A desk monitor has to stay put on the deck of a field cart. Its foot is 14 mm high, 190 mm long and 180 mm wide, and must not be drilled. The deck has 6.35 mm holes at 25.4 mm pitch in both directions; M6 bolts fit them.

Hold the foot down across its width, on a line 75 mm from the stand's column, on the screen's side, and 72 mm from the foot's edge there. The monitor weighs 4.3 kg with its middle 216 mm above the deck. Jolts of 2.5 g try to tip it about that edge, which lifts the foot with about 320 N at this line. The foot stands 6 degrees askew to the rows of holes. Dew and dust. Just one is needed this year.

Seven hole pitches, 178 mm, would put a bolt through the foot. Eight make 203.2 mm and pass both sides of it, so that is the distance between the two 6.6 mm holes.

The clamp is a plain bar across the foot, 30 mm wide and 12 mm thick, in plywood that won't mark the plastic. If the whole 320 N came at the middle, it would bend the bar by 320 x 203.2 / 4 = 16 N m. On a section modulus of 720 mm³ that is 23 MPa, which dry birch plywood takes; in practice the foot pushes nearer the bolts.

Half-round ends bring the length to 233 mm and leave nothing sharp beside the screen. The bar is narrow enough to stay well clear of the column. One laser cut and a coat of varnish finish it.

The part in CadQuery (millimetres):

```python
"""Monitor clamp. A bar that presses the monitor's foot onto the deck."""

import cadquery as cq

INCH = 25.4
THICK_PLY = 12
CLEAR = {3: 3.4, 4: 4.5, 5: 5.5, 6: 6.6, 8: 8.5, 10: 10.5}  # clearance holes by thread
MONITOR_CLAMP = (8 * INCH, 30)

clamp = (
    cq.Workplane("XY")
    .slot2D(MONITOR_CLAMP[0] + MONITOR_CLAMP[1], MONITOR_CLAMP[1], 90)
    .extrude(THICK_PLY)
    .faces(">Z")
    .workplane()
    .rarray(1, MONITOR_CLAMP[0], 1, 2)
    .hole(CLEAR[6])
)

result = clamp
```
